- Carries the motor of a belt-driven lift screw and lets the belt be tensioned.
- Datum: the screw's axis, on the flat top of the column's head. The head ends at y = 78 mm and has M5 threads at x = -42 and 38, y = 42 and 68.
- A bearing cap of 26 mm radius stands round the axis.
- The motor hangs below at y = 115: 60 mm flange 8 mm thick, 50 mm pilot, four M5 x 16 screws from below on a 70 mm circle. It weighs 1.8 kg.
- Tensioning: 3 mm either way along y.
- Both pulleys begin 11 mm above the head.
- Belt pull up to 300 N, 21 mm above the head.
- A belt guard is screwed on top, M5 at x = ±38 on the motor's centre line.
- Dry bay; 20 needed yearly.

The plate must slide on the head, so its four screws pass through slots 11.5 x 5.5 mm along y, which give the 3 mm each way. Its near edge is at y = 30: 4 mm from the bearing cap, and still 1 mm when pushed fully in.

At 8 mm thick it stays 3 mm below the pulleys and gives the motor's screws 8 mm of thread, all that an M5 x 16 reaches past the flange. Belt pull acts 17 mm above the plate's middle, which makes 5.1 N m; the motor's weight eases that a little. Across the 39 mm left beside the pilot and the guard's threads it gives 5,100 / 416 = 12 MPa, which 6061 carries easily.

It is milled from a block, with the 50 mm pilot bored in the same set-up as the threads, so the motor sits true to its screws. Anodising finishes it.

The model, in CadQuery:

```python
"""Motor plate. Slides on its slots to tension the belt."""

import cadquery as cq

MOTOR_Y = 115
SERVO = 60
SERVO_PILOT = 50
SERVO_PCD = 70
END_PLATE_X = 47
MOTOR_PLATE_T, MOTOR_PLATE_SCREWS = 8, [(x, y) for x in (-42, 38) for y in (42, 68)]
GUARD_SCREWS = [(x, MOTOR_Y) for x in (-38, 38)]
CLEARANCE = {3: 3.4, 4: 4.5, 5: 5.5, 6: 6.6, 8: 9}

plate = (
    cq.Workplane("XY")
    .box(END_PLATE_X + 52, MOTOR_Y + SERVO / 2 + 5 - 30, MOTOR_PLATE_T, centered=False)
    .translate((-52, 30, 0))
    .edges("|Z")
    .fillet(4)
)

result = (
    plate.faces(">Z")
    .workplane(origin=(0, 0, 0))
    .pushPoints(MOTOR_PLATE_SCREWS)
    .slot2D(11.5, CLEARANCE[5], 90)
    .cutThruAll()
    .pushPoints(GUARD_SCREWS)
    .hole(5)
    .pushPoints([(0, MOTOR_Y)])
    .hole(SERVO_PILOT)
    # Four places on a pitch circle, at 45 degrees.
    .center(0, MOTOR_Y)
    .polarArray(SERVO_PCD / 2, 45, 360, 4)
    .hole(5)
)
```
